One explosive bolt holds a satellite to its launcher. This piece is the bolt's anchor inside the satellite.

- Datum: the satellite's underside, z up. The base there is 7.5 mm thick. Its hole is 20.1 mm for the first 6 mm and 36 mm above that.
- Three M3 threads in the base on a 43 mm circle.
- The launcher's support presses on the underside from 28.5 mm radius outward, so the pull should enter the base close to that.
- The bolt is M8 and its thread starts at z = 0.5. Its body below is 12 mm in diameter up to z = -4 and tapers to 6 mm at the break. Allow 8 kN, launch included.
- When fired it breaks at the underside; the 12.5 mm stub must stay captive.
- During mating this piece must find a 20.2 mm hole in the launcher's spring cup, which is held level with the support's face, before three dowels, 5 mm proud of that face, reach the base.
- Vacuum: no closed air spaces. Yearly need: four.

The bolt's pull has to spread from an M8 thread to a ring outside the 36 mm hole. A turned 304 piece does this with a flange 50 mm in diameter and 6 mm thick. Taken as radial strips that bear at the hole's edge and bend at the 20 mm root, it sees 8,000 x 8/(2π x 10) = 1,020 N mm per mm, or 170 MPa, under the steel's yield of about 205 MPa. A 1 mm fillet eases that corner. If the base dishes, the bearing moves outward and the lever grows, so the flange is to be proved by a pull test.

The M8 thread is 14 mm deep. A 14 mm cap closes it above and keeps the stub; a 2 mm hole vents it.

Below the flange, a 20 mm nose passes through the base and stands 10 mm proud. Its last 5 mm taper to 15 mm, so it enters the cup well before the dowels land. Three 3.4 mm holes take the M3 screws. They carry none of the bolt's pull, since that draws the flange onto its seat. When the bolt fires, though, they alone take the stub's upward kick and hold the piece from then on, so they are to be proved by a test firing.

The model, in build123d:

```python
"""Bolt catcher. Nut of the explosive bolt: its closed, vented cap keeps the stub, and its nose is the pilot for mating.
z = 0 is the flange's seat, 7.5 above the satellite's underside."""

import math
from build123d import *

STACK_H = 213
TRAY_H = STACK_H / 5
BOTTOM_T = 6
THIRDS = (30, 150, 270)
TAP_DRILL = {2.5: 2.05, 3: 2.5, 4: 3.3, 5: 4.2, 6: 5, 8: 6.8}
CLEAR = {2.5: 2.9, 3: 3.4, 4: 4.5, 5: 5.3}
FLOOR = 1.5
CATCHER_D, CATCHER_FLANGE_D, CATCHER_FLANGE_T, CATCHER_H = 14, 50, 6, 15
CATCHER_IN, CATCHER_TAP, CATCHER_VENT, CATCHER_PCD = 7, 14, 2, 43
PILOT_D, PILOT_L, PILOT_TIP, PILOT_TAPER, PILOT_BORE, PILOT_R = 20, 10, 15, 5, 13, 1  # the catcher's nose finds the spring cup before the dowels land
LEAD_IN = 0.5
DOWN = (Align.CENTER, Align.CENTER, Align.MAX)
FLIP = Rot(180, 0, 0)


def polar(diameter, angles):
    return [(diameter / 2 * math.cos(math.radians(a)), diameter / 2 * math.sin(math.radians(a))) for a in angles]


def blind(diameter, depth):
    """A drilled hole down from z = 0, with its point."""
    with BuildPart() as hole:
        with BuildSketch(Plane.XZ):
            Polygon((0, 0), (0, -depth - 0.3 * diameter), (diameter / 2, -depth), (diameter / 2, 0), align=None)
        revolve(axis=Axis.Z)
    return hole.part


def tapped(size, thread, drilled):
    """A blind thread at its major diameter, and the tap drill's hole beyond it."""
    with BuildPart() as hole:
        Cylinder(size / 2, thread, align=DOWN)
        add(blind(TAP_DRILL[size], drilled))
    return hole.part


def turn_section(*points):
    """Half a section through the z axis, as (diameter, z)."""
    with BuildSketch() as section:
        Polygon(*[(d / 2, z) for d, z in points], align=None)
    face = section.sketch.face()
    return Plane.XZ * (face if face.normal_at().Z > 0 else -face)


def through(points, diameter):
    """Plain holes along z, right through the piece."""
    with BuildPart() as holes:
        with Locations(*points):
            Cylinder(diameter / 2, 3 * TRAY_H)
    return holes.part


PILOT_END = FLOOR + BOTTOM_T + PILOT_L

c = LEAD_IN
with BuildPart() as part:
    revolve(turn_section((PILOT_BORE, -CATCHER_IN), (PILOT_BORE, -PILOT_END), (PILOT_TIP, -PILOT_END), (PILOT_D, PILOT_TAPER - PILOT_END), (PILOT_D, 0), (CATCHER_FLANGE_D, 0),
                         (CATCHER_FLANGE_D, CATCHER_FLANGE_T), (CATCHER_D, CATCHER_FLANGE_T), (CATCHER_D, CATCHER_H - c), (CATCHER_D - 2 * c, CATCHER_H),
                         (CATCHER_VENT, CATCHER_H), (CATCHER_VENT, -CATCHER_IN)), Axis.Z)
    fillet(part.edges().filter_by(GeomType.CIRCLE).filter_by_position(Axis.Z, -c, c).sort_by(SortBy.RADIUS)[0], PILOT_R)
    with Locations(Pos(0, 0, -CATCHER_IN) * FLIP):
        add(tapped(8, CATCHER_TAP, CATCHER_TAP + 3.5), mode=Mode.SUBTRACT)
    add(through(polar(CATCHER_PCD, THIRDS), CLEAR[3]), mode=Mode.SUBTRACT)

result = part.part
```
